A ring under a plush toy's belly that holds the hem of the fur round the battery door. Datum: x from the middle, y to the rear, z up from the floor, in mm.

- Fur: 1 thick, against a floor at z = 15.0 near x = ±35 and 14.65 in the middle. It is open over x ±27.4, y -16.5 to 75, with small bays beside that.
- Battery housing: a flange with its underside at z = 16.95 and 2.2 pilots at (±30.5, 14) and (±30.5, 62).
- Door: 53.2 wide, y 4.9 to 74.1, with a round tongue of radius 3.4 at (30.5, 39.5) and two tabs 8 wide to x = -30.5 at y 27 and 52. Hooks on the tabs catch the ring's upper side at z = 14.15.
- Through it pass a 14 cup turning at (-4, -8) and a 3 mm switch knob at (-19, -6) that travels 3 along y. At (25.4, -7.5) a switch's 2 mm plunger ends above it, at z = 15.05, and is pressed from below through the ring.
- The door must never bind, however hard the screws are driven. A child must not pull the fur out.
- Stay above z = 10. 300,000 a year.

The conflict is between gripping soft fur and leaving the door free. If the fur set the ring's height, every screwdriver would give another gap. So four 6 mm standoffs, 2.95 high, bottom on the housing's flange. They fix the ring's upper face at z = 14.0, and the hooks keep 0.15 of play.

That leaves 0.65 for the 1 mm fur in the middle, but a full 1.0 at the sides. There I add a ridge 0.3 high along each side, at x = ±35.6.

The pinch alone doesn't hold the fur against a child. The front edge lies some 30 mm ahead of the standoffs, on two arms 9.6 wide beside the door. With ABS at 2200 MPa, 1 N bends it down by about 0.4, more than the whole pinch of 0.35. At the sides it is 48 mm from screw to screw, and the door's tongue leaves the ring only 2.3 wide half way: about 5 N, spread along that side, takes the ridge's 0.3 away. So friction holds a few newtons, and a child pulls with tens. So the hem is also glued to the floor, all round the opening, in a band 8 wide, or about 4 to 7 at the front corners and the bays, where the floor has no more room. A pull away from the belly peels the glue from its edge, so the width of the handful counts, not the glue's area. Hot melt, at 1 to 2 N per mm, would let a handful 20 wide go at 20 to 40 N. So I choose a water-based polyurethane cement, as for shoe soles: at about 4 N per mm it holds 80 N. The fur's backing may give less, so this is still to be tried by a pull on the first toys. The cement is brushed on floor and hem, dried, warmed and pressed before the ring goes on, which is one more step for each toy. The ring covers the cut edge.

The plate is 1.6 thick, 73 by 98.5, with 14 mm corners. The door's opening is 0.3 larger than the door all round. Cup and plunger get holes of 15 and 5, and the knob a 5 by 9 window.

ABS matches what a toy's housing is usually moulded in, and with the hem glued the ring needn't be stiff enough to grip it alone. Plate, standoffs and ridges come from one simple mould, since everything stands on the same side.

The part in build123d (millimetres):

```python
"""Bezel. The ring that traps the plush against the body's floor. The hem is glued down first, as the pinch alone can't hold it against a child. Its standoffs bottom on the battery box, so they, not the screws, set its height and leave the door's tabs their play."""

import math
from collections import namedtuple
from build123d import *

def polar(start, length, angle):
    return (start[0] + length * math.cos(math.radians(angle)), start[1] + length * math.sin(math.radians(angle)))


def bearing(a, b):
    return math.degrees(math.atan2(b[1] - a[1], b[0] - a[0]))


SHOULDER = (-10, 56)
PLUSH = 1.0  # backing and pile, drawn pressed flat
PINCH = 0.3
BELLY_Z = 15
CONE = 1
WALL = 1.6
CLEAR = 2.9
Stage = namedtuple("Stage", "module pinion wheel")
FOURTH = Stage(0.7, 12, 48)


def centres(stage):
    return stage.module * (stage.pinion + stage.wheel) / 2


LEVER_REACH = 20
CAM = polar(SHOULDER, LEVER_REACH, 0)
SLOW = polar(CAM, centres(FOURTH), 211)
PARTING = -4
FOURTH_PINION = (-20.2, -14.8)
CLUTCH_SEAT = 1.6
RAMP_H = 1.3
RAMP_X = (-4, 11.5)
SLEEVE_T = 1.5
CAM_BASE = 4.5
LEVER_DEPTH = 7
LEG_SPRING_Z = 25
DOG_AT = (PARTING, SLOW[0])
DOG_D = 14
Spring = namedtuple("Spring", "outer wire coils free fitted")
SPRINGS = {
    "leg": Spring(7, 0.6, 10, 28, SHOULDER[1] - CAM_BASE - LEVER_DEPTH - LEG_SPRING_Z),
    "clutch": Spring(8.1, 0.9, 6, 25.5, CLUTCH_SEAT - FOURTH_PINION[1]),
    "coupling": Spring(10.6, 0.6, 4, 14, RAMP_X[1] - RAMP_X[0] - 2 * (RAMP_H + SLEEVE_T)),
    "cell": Spring(5.5, 0.5, 3, 7, 4),
}
CELL_L = 44.3
CELL_PITCH = 11
CELL_Y = 12
CONTACT_T = 0.38
CONTACT_PIP = 0.5
BAY_X = (CELL_L + SPRINGS["cell"].fitted + CONTACT_PIP) / 2 + CONTACT_T
BAY_Y = (CELL_Y - CELL_PITCH / 2, CELL_Y + 5.5 * CELL_PITCH)
BEZEL_Z = (BELLY_Z - PLUSH - WALL, BELLY_Z - PLUSH)
STANDOFF_D = 6
FLANGE_Z = 16.95
BEZEL_SCREWS, DOOR_SCREW, DOOR_TABS = tuple((s * 30.5, y) for s in (1, -1) for y in (14, 62)), (30.5, 39.5), (27, 52)
DOOR_HINGE_X = -30.5
POWER_AT = (-19, -6)
BASE_SWITCH_AT = (25.4, -7.5)


def face_up(wire):
    face = Face(wire)
    return face if face.normal_at().Z > 0 else -face


def polygon(corners, radius=0.0):
    face = face_up(Wire.make_polygon(corners))
    return face.fillet_2d(radius, face.vertices()) if radius else face


def rect(u0, u1, v0, v1, radius=0.0):
    return polygon(((u0, v0), (u1, v0), (u1, v1), (u0, v1)), radius)


def disc(at, d, hand=1):
    return Pos(hand * at[0], at[1]) * Face(Wire.make_circle(d / 2))


def drop(a, ra, b, rb):
    """Two circles and their tangents."""
    way, lean = bearing(a, b), 90 - math.degrees(math.asin((ra - rb) / math.dist(a, b)))
    p = [polar(a, ra, way + lean), polar(a, ra, way - lean), polar(b, rb, way - lean), polar(b, rb, way + lean)]
    ends = [Edge.make_three_point_arc(p[0], polar(a, ra, way + 180), p[1]), Edge.make_three_point_arc(p[2], polar(b, rb, way), p[3])]
    return face_up(Wire([ends[0], Edge.make_line(p[1], p[2]), ends[1], Edge.make_line(p[3], p[0])]))


def prism(face, z0=-100, z1=100):
    """A face of the XY plane drawn straight from z0 to z1."""
    return Solid.extrude(Pos(0, 0, z0) * face.face(), (0, 0, z1 - z0))


def rod(at, d, z0, z1, draft=0.0):
    """A round post or hole from z0 to z1; with draft, d holds at z0."""
    place, length = Plane((*at, z0), x_dir=(0.6, 0.8, 0), z_dir=(0, 0, z1 - z0)), abs(z1 - z0)
    return Solid.make_cone(d / 2, d / 2 - length * math.tan(math.radians(draft)), length, place) if draft else Solid.make_cylinder(d / 2, length, place)


def door_outline(grow):
    with BuildSketch() as outline:
        add(rect(-BAY_X - 1.8 - grow, BAY_X + 1.8 + grow, BAY_Y[0] - 1.6 - grow, BAY_Y[1] + 1.6 + grow, 2))
        add([rect(DOOR_HINGE_X - grow, 0, y - 4 - grow, y + 4 + grow) for y in DOOR_TABS])
        add(drop((20, DOOR_SCREW[1]), 3.4 + grow, DOOR_SCREW, 3.4 + grow))
    return outline.sketch


with BuildPart() as bezel:
    with BuildSketch(Plane.XY.offset(BEZEL_Z[0])):
        add(rect(-36.5, 36.5, -19.5, 79, 14))
        add([door_outline(0.3), disc(DOG_AT, DOG_D + 1), disc(BASE_SWITCH_AT, 5), Pos(*POWER_AT) * rect(-2.5, 2.5, -4.5, 4.5, 1)], mode=Mode.SUBTRACT)
    extrude(amount=WALL)
    add([rod(at, STANDOFF_D, BEZEL_Z[1], FLANGE_Z, CONE) for at in BEZEL_SCREWS])
    add([prism(drop((s * 35.6, -4), 0.5, (s * 35.6, 64), 0.5), BEZEL_Z[1], BEZEL_Z[1] + PINCH) for s in (1, -1)])
    add([rod(at, CLEAR, BEZEL_Z[0], FLANGE_Z) for at in BEZEL_SCREWS], mode=Mode.SUBTRACT)

result = bezel.part
```
